- Cools a 40 W LED in an outdoor lamp. About 28 W becomes heat; air reaches 40 °C, and a sensor dims the lamp from 74 °C.
- Datum: centre of the face that carries the LED.
- LED: base 54 mm across, four M2.5 screws at ±16.5 mm both ways. They come from the cooled side, with heads 4.5 mm wide.
- Fan: 60 mm square, directly behind, blowing toward the LED. Four M3 screws at ±25 mm pass through and clamp fan and lamp together.
- Air leaves at one end only.
- Sensor: 8 × 3.5 × 2 mm, bonded on the cooled side, 17.5 mm from the middle.
- Chamber: 61 mm along the airflow, 56.6 mm across, 25 mm deep.
- Quantity: 240 a year.

Since air leaves at one end, all fins run straight toward it. That makes a constant section, which suits extrusion: 6063-T6, sawn to 60 mm and drilled in a jig. A year's need is only about 15 m of profile.

Eight fins, 1.2 mm thick and 18 mm tall, stand 2.6 mm apart on a 7 mm base. With ribs and base they give about 0.021 m². At an assumed 50 W/m²K, 28 W raises the sink 28 / (50 × 0.021) = 27 K, to 67 °C on the hottest day. That has to be tested.

The fins stop 13.9 mm from the middle and the side ribs start at 21.5 mm. The lane between takes the LED's screw heads and the sensor. The ribs are 6.5 mm wide and full height, so the fan's screws run through solid metal and their clamping force bypasses the thin fins.

The model, in CadQuery:

```python
"""Heat sink."""

import cadquery as cq

SINK_L, SINK_W, SINK_H, SINK_BASE, SINK_RIB, FIN_T, FIN_PITCH, FINS = 60, 56, 25, 7, 6.5, 1.2, 3.8, 8
FAN_HOLES = [(i * 25, j * 25) for i in (-1, 1) for j in (-1, 1)]  # 60 mm fan: holes on a square of 50
LED_HOLES = [(i * 16.5, j * 16.5) for i in (-1, 1) for j in (-1, 1)]


def sink_section():
    """The extruded profile, as points across and up."""
    points = [(-SINK_W / 2, 0), (SINK_W / 2, 0), (SINK_W / 2, SINK_H), (SINK_W / 2 - SINK_RIB, SINK_H), (SINK_W / 2 - SINK_RIB, SINK_BASE)]
    for k in range(FINS):
        y = ((FINS - 1) / 2 - k) * FIN_PITCH
        points += [(y + FIN_T / 2, SINK_BASE), (y + FIN_T / 2, SINK_H), (y - FIN_T / 2, SINK_H), (y - FIN_T / 2, SINK_BASE)]
    return points + [(SINK_RIB - SINK_W / 2, SINK_BASE), (SINK_RIB - SINK_W / 2, SINK_H), (-SINK_W / 2, SINK_H)]


result = (
    cq.Workplane("YZ")
    .polyline(sink_section())
    .close()
    .extrude(SINK_L / 2, both=True)
    .copyWorkplane(cq.Workplane("XY", origin=(0, 0, SINK_H)))
    .pushPoints(FAN_HOLES)
    .hole(3.4)
    .pushPoints(LED_HOLES)
    .hole(2.9)
)
```
